A pipe carries air and oil from a screw compressor's outlet up through its tank. It needs a foot that holds it on the outlet port. Positions are y/z in mm from the port's centre.

- Pipe: stainless tube, 42 mm outside, square to the port's face. It stays straight for 8 mm, then bends upward.
- Seat: a flat steel face with a 34 mm port and a 0.8 mm gasket.
- M10 threads lie behind the seat at -34/-10 and 34/-10. Cap screw heads are 16 mm across.
- The pressure in the pipe is nearly that of the tank around it, so a small leak does no harm.
- The flow shakes the pipe at 187 to 260 Hz. A stay, welded to the pipe 120 mm above the port's centre and screwed to the same steel face, keeps the pipe's first natural frequency a fifth above 260 Hz.
- Surroundings: oil mist at 80 °C, and some water after cold starts.
- We need 3,000 a year.

With nearly equal pressure inside and out, and the stay to steady the pipe against the shaking, the foot only has to locate the pipe and press its gasket. A flat plate with two ears is enough. It is laser cut from 304, the pipe's own family of steel, so the two weld readily and neither rusts.

The plate is 5 mm thick. Of the pipe's 8 mm of straight, that leaves 3 mm for a weld before the bend begins.

The opening is 42.2 mm, so the tube slips in with 0.1 mm all round and the weld has little to bridge. Round it the plate is 54 mm across, a rim of 5.9 mm on the gasket.

Straight tangents run from this circle to ears of 10 mm radius, each with an 11 mm hole for its M10 screw. The holes lie 35.4 mm from the pipe's centre. A 16 mm screw head therefore stays 6.4 mm off the tube, which leaves room for the weld.

CAD program (OpenSCAD, mm):

```openscad
// Pipe foot.

$fn = 96;

M10_CLEAR = 11;
PIPE_D = 42;
WELD_GAP = 0.2;
FOOT_T = 5;
FOOT_R = 27;
FOOT_EAR_R = 10;
FOOT_EARS = [[-34, -10], [34, -10]];

// The plane square to the pipe's straight end at x; its own axes are y and z.
module across(x) {
    translate([x, 0, 0]) rotate([90, 0, 90]) children();
}

// Two circles and the tangents between them.
module pear(a, ra, b, rb) {
    hull() {
        translate(a) circle(r = ra);
        translate(b) circle(r = rb);
    }
}

module foot_face(opening) {
    difference() {
        union() {
            for (ear = FOOT_EARS)
                pear([0, 0], FOOT_R, ear, FOOT_EAR_R);
        }
        circle(d = opening);
        for (ear = FOOT_EARS)
            translate(ear) circle(d = M10_CLEAR);
    }
}

module foot() {
    across(0)
        linear_extrude(height = FOOT_T)
            foot_face(PIPE_D + WELD_GAP);
}

foot();
```
